On the moving carriage one 4 mm air hose has to become five 3 mm ones: four feed strings of air pads and one feeds a regulator. Please design the block that splits it, 300 a year.

It mounts on a flat plate with two M4 threads 44 mm apart. With the point midway between them as datum, there is room for 60 mm to each side, 30 mm up and down and 50 mm out, fittings included. The supply comes from the left through an M6 push-in fitting with a 5 mm thread. The outgoing hoses use M3 barbs with 4.5 mm hexagons, and should leave straight away from the plate. Pressure is 4 bar, and the total flow is about 14 litres a minute of free air. All five outlets should see the same pressure.

A drilled bar needs no joints, so the block is milled from 6061 bar, 56 x 25 x 16 mm.

One 5 mm gallery, drilled 47 mm deep from the left end, serves all outlets. Its mouth is tapped M6 for the supply, and the far end stays solid, so there is no plug to leak. At 14 litres a minute of free air, compressed to about 3, the air moves at some 2.5 m/s. The five outlets therefore see nearly the same pressure.

The outlets are M3 threads 8 mm apart in the outer face, each drilled down to the gallery. The barbs' hexagons are 5.2 mm over their corners, which leaves nearly 3 mm between them. The gallery lies off the middle of the bar, so that the two 4.5 mm screw holes pass beside it with over 5 mm of wall.

CAD program (CadQuery, mm):

```python
"""Distributor. The origin is the middle of the face that lies on the plate, and Z points away from the plate.

The brief's datum, midway between the two screws, is at (0, -6.5, 0); the supply enters at the -X end.
"""

from math import radians, tan
import cadquery as cq

PITCH = {3: 0.5, 6: 1}
CLEARANCE = {4: 4.5}
POINT = 59  # half the angle of a drill's point


def slope(angle):
    return tan(radians(angle))


MANIFOLD_W, MANIFOLD_H, GALLERY_Y, PORT_STEP, PORT_END = 25, 16, 4, 8, 12
CARRIAGE_PORTS = (5, 1)

ports = CARRIAGE_PORTS
length = 2 * PORT_END + PORT_STEP * (ports[0] - 1)
first = PORT_END - length / 2
outlets = [(first + PORT_STEP * k, GALLERY_Y) for k in range(ports[0])]
mount = [(s * (length / 2 - 6), -6.5) for s in (-1, 1)]

# The M6 inlet and the gallery behind it
reach = length - PORT_END + 3
core = (6 - PITCH[6]) / 2
gallery = (
    cq.Workplane("XY", origin=(-length / 2, GALLERY_Y, MANIFOLD_H / 2))
    .polyline([(-1, 0), (-1, 3), (7, 3), (7, core), (reach, core), (reach + core / slope(POINT), 0)])
    .close()
    .revolve(360, (0, 0, 0), (1, 0, 0))
)

bar = (
    cq.Workplane("XY")
    .box(length, MANIFOLD_W, MANIFOLD_H, centered=(True, True, False))
    .cut(gallery)
    .faces(">Z")
    .workplane(origin=(0, 0, MANIFOLD_H))
    # M3 outlets, drilled down to the gallery
    .pushPoints(outlets)
    .hole(3 - PITCH[3], MANIFOLD_H / 2)
    .pushPoints(outlets)
    .hole(3, 5)
    # Clearance for the M4 mounting screws
    .pushPoints(mount)
    .hole(CLEARANCE[4])
)

result = bar
```
